This leg holds up the front left corner of a charcoal grill on a cart; we need 20,000 a year. Heights are from the floor, the rest from the leg's upright centreline. On top lies a 40 mm wide steel strap, sloping 52 degrees from level and rising to the front, whose underside crosses the centreline at 686 mm. A 5 mm thick foot goes underneath. Two 15 mm square cross-members meet the rear face, centred at 176 and 493 mm. A shelf's flange lies against the right face, 20 mm out; its M6 screw comes from the left at 173 mm, inside a 10 mm sleeve that must bear on the wall next to the shelf. A tray is held to the front by M6 screws at 624 and 672 mm, and may put 50 N at 103 mm in front of the leg. The leg carries up to 240 N and stands in the rain.

A stock 40 × 20 × 1 mm tube in S235 suits the strap's width and welds easily to strap and cross-members. Its 113 mm2, or 96 mm2 at the shelf's screw, carries 240 N at under 3 MPa. The 40 mm side lies left to right, where no cross-member helps against racking.

One 52 degree saw cut makes the top, so the strap lies flat on it: 699 mm high at the front, 674 at the rear.

At the shelf's screw the right wall has a 6.6 mm hole and the left wall 10.4 mm. The sleeve passes through the left wall and clamps only the right one, so tightening can't crush the tube.

The tray's load pulls on its upper screw with about 50 × 103 / 48 = 107 N. A 1 mm wall holds no useful thread, so the front has two 9 mm holes for M6 rivet nuts. All holes are drilled in a jig before welding, and the finished frame is powder coated.

CAD program (OpenSCAD, mm):

```openscad
// Long front leg. The outer face is -y, the front, and carries the tray.

$fn = 96;

SADDLE_T = 2.5;
M6_HOLE = 6.6;
RIM = 794;  // height of the bowl's rim
BOWL_R = 188;
STRAIGHT = 8;  // the bowl, a half cylinder, runs on straight to its rim
BOWL_Z = RIM - STRAIGHT;  // axis of the bowl
BUSH_D = 10;
LEG_W = 40;
LEG_D = 20;
LEG_WALL = 1;
LEG_R = 2;
LEG_Y = 164;
PLUG_HEAD = 5;
MITRE = 52;  // slope of the strap (saddle) where it lies on the leg
LEG_TOP = BOWL_Z - (BOWL_R + SADDLE_T) / cos(MITRE) + LEG_Y * tan(MITRE);
DECK_Z = 184;
DECK_BOLT = 11;
TRAY_Z = 586;
TRAY_BOLTS = [38, 86];
NUT_HOLE = 9;

module rounded_rect(w, d, r) {
    offset(r = r)
        square([w - 2 * r, d - 2 * r], center = true);
}

// square-cut tube
module tube() {
    translate([0, 0, PLUG_HEAD])
        linear_extrude(height = RIM)
            difference() {
                rounded_rect(LEG_W, LEG_D, LEG_R);
                rounded_rect(LEG_W - 2 * LEG_WALL, LEG_D - 2 * LEG_WALL, LEG_R - LEG_WALL);
            }
}

// mitred top, high on the outer face
module waste() {
    rise = LEG_D * tan(MITRE);
    rotate([90, 0, 90])
        linear_extrude(height = 2 * LEG_W, center = true)
            polygon([
                [-LEG_D, LEG_TOP + rise],
                [LEG_D, LEG_TOP - rise],
                [LEG_D, RIM + LEG_D],
                [-LEG_D, RIM + LEG_D],
            ]);
}

// deck bolt and bush, each through one wall
module deck_holes() {
    inner = 1;  // the side of the bottom shelf
    for (hole = [[inner, M6_HOLE], [-inner, BUSH_D + 0.4]])
        translate([hole[0] * LEG_W / 2, 0, DECK_Z - DECK_BOLT])
            rotate([0, 90, 0])
                cylinder(h = 4 * LEG_WALL, d = hole[1], center = true);
}

// tray nuts, through the outer face
module nut_holes() {
    for (z = TRAY_BOLTS)
        translate([0, -LEG_D / 2, TRAY_Z + z])
            rotate([90, 0, 0])
                cylinder(h = 4 * LEG_WALL, d = NUT_HOLE, center = true);
}

difference() {
    tube();
    waste();
    deck_holes();
    nut_holes();
}
```
